- Job: secure a lift pin in its 12 mm lug on a tracked tiller, so that it neither turns, slides out nor tilts.
- Datum: pin axis, on the lug's outer face.
- Pin: 29.9 mm diameter, reaching 32 mm out from the face, with a 10.5 mm cross hole 17 mm out. The lug's hole is 30.3 mm.
- An M10 × 80 bolt with lock nut goes through the cross hole.
- Worst place: the pivot, where the pin is held at one end only. 20 kN acts on it 22 mm inboard of the lug's middle.
- At the cylinder's eye, 38.8 kN turns on the pin with a friction of about 0.15.
- Outdoors, in mud and washing water.
- Needed: 800 a year.

At the pivot, 20 kN at 22 mm tries to tilt the pin with 0.44 kN m. A 12 mm lug is too short a seat for that. A boss 30 mm long makes the seat 42 mm, and leaves 2 mm of pin showing.

It is a plain ring, turned and bored from S355 bar in one chucking, so bore and face are square to each other. S355 welds readily to the lug. The bore is 30.2 mm, with a 1 mm chamfer at its mouth to lead the pin in.

The outside is 59 mm. The M10 × 80 bolt then still reaches through its nut, and the wall is 14 mm thick.

The cross hole is 10.5 mm, 17 mm from the lug. Friction at the cylinder's eye is 38.8 kN × 0.15 × 15 mm = 87 N m, or 2.9 kN on each of the bolt's two shear planes.

The part in build123d (millimetres):

```python
"""Pin boss."""

import math
from build123d import *

REAR = (1, 0, 0)
CUT = Mode.SUBTRACT
PIN_D = 30
PIN_BOSS = (60, 30)
CROSS_HOLE = 10.5


def outline(corners, plane=Plane.XY):
    """A face through corners (u, v), or (u, v, radius) where they are rounded."""
    if sum(a[0] * b[1] - a[1] * b[0] for a, b in zip(corners, [*corners[1:], corners[0]])) < 0:
        corners = corners[::-1]
    points, arcs = [Vector(*c[:2]) for c in corners], []
    for k, corner in enumerate(corners):
        here, radius = points[k], corner[2] if len(corner) > 2 else 0
        back, on = (points[k - 1] - here).normalized(), (points[(k + 1) % len(points)] - here).normalized()
        half = math.radians(back.get_angle(on)) / 2
        reach = radius / math.tan(half)
        arcs.append((here + back * reach, here + (back + on).normalized() * (radius / math.sin(half) - radius), here + on * reach) if radius else (here,))
    edges = []
    for arc, following in zip(arcs, [*arcs[1:], arcs[0]]):
        if len(arc) > 1:
            edges.append(Edge.make_three_point_arc(*arc))
        if (following[0] - arc[-1]).length > 1e-6:
            edges.append(Edge.make_line(arc[-1], following[0]))
    return plane.location * Face(Wire(edges))


def holes(points, way, d, depth):
    add([Solid.make_cylinder(d / 2, depth, Plane(p, z_dir=way)) for p in points], mode=CUT)


def turned(profile):
    """Adds the body of a profile of (radius, z)."""
    revolve(outline(profile, Plane.XZ), Axis.Z)


PIN_BOSS_PROFILE = [(PIN_D / 2 + 0.1, 0), (PIN_BOSS[0] / 2 - 0.5, 0), (PIN_BOSS[0] / 2 - 0.5, PIN_BOSS[1] - 2), (PIN_BOSS[0] / 2 - 2.5, PIN_BOSS[1]), (PIN_D / 2 + 1.1, PIN_BOSS[1]), (PIN_D / 2 + 0.1, PIN_BOSS[1] - 1)]
PIN_BOLT_Z = PIN_BOSS[1] - 13

with BuildPart() as boss:
    turned(PIN_BOSS_PROFILE)
    holes([(-PIN_BOSS[0] / 2, 0, PIN_BOLT_Z)], REAR, CROSS_HOLE, PIN_BOSS[0])

result = boss.part
```
